A pair of brackets, one each side, carries the pilot's camera in an aircraft's nose. The pilot wants to tilt the camera a little and lock it.

All sizes from the centre of the bracket's slot, at the top face of the base plate:
- Slot: 8.15 mm fore and aft, 3.15 mm wide, through a 3 mm plate.
- Camera: 9 g, 19 mm wide and high, with an M2 thread 4 mm deep in each side. The threads' axis lies 13 mm ahead and 17 mm up, and the camera's near side 1.5 mm inboard.
- Screws: M2 x 6.
- A video recorder stands 9.5 mm behind.
- The nose closes in 23 mm ahead.
- Crash load: 50 g, so 4.4 N shared by the two brackets.

Two per aircraft make 10,000 a year. Both sides should use one pattern.

The load is tiny, so the slot and the screw decide the design. I laser-cut the bracket from 3 mm plywood and paint it. That thickness fits the slot and leaves 3 mm of an M2 x 6 screw in the camera's thread.

An 8 mm tab, 3 mm deep, fills the slot and is glued. The foot bears on the base for 4 mm behind the tab and 3 mm ahead of it, so the bracket stands upright without a jig. From there it leans forward to a round eye of 6 mm radius at the camera's axis. The foot stays 1.5 mm clear of the recorder behind, and the eye 4 mm clear of the nose ahead.

One 2.2 mm hole in the eye is the camera's pivot. Slacken both screws, tilt the camera, and tighten them again; friction on the eye's face holds the angle. The piece is flat, so one pattern serves both sides.

The part in build123d (millimetres):

```python
"""Camera cheek. Stands on the camera mount by a tab; X runs forward, Y up."""

from build123d import *

NOSE_DROOP = 5
FLOOR_Z = -28
PLY_T = 3
TRAY_Z = FLOOR_Z + PLY_T
CAMERA_Y = 288
CAMERA_Z = -NOSE_DROOP
CHEEK_Y, CHEEK_TAB, CHEEK_EYE = 275, 8, 6
CARRIER_Z = TRAY_Z + PLY_T
HOLE_M2 = 2.2

eye, half = (CAMERA_Y - CHEEK_Y, CAMERA_Z - CARRIER_Z), CHEEK_TAB / 2
with BuildPart() as cheek:
    with BuildSketch():
        Polygon((-half, -PLY_T), (half, -PLY_T), (half, 0), (half + 3, 0), (eye[0] + 4, eye[1] - 4), (eye[0] - 2, eye[1] + 5),
                (-half - 4, 9), (-half - 4, 0), (-half, 0), align=None)
        with Locations(eye):
            Circle(CHEEK_EYE)
            Circle(HOLE_M2 / 2, mode=Mode.SUBTRACT)
    extrude(amount=PLY_T)

result = cheek.part
```
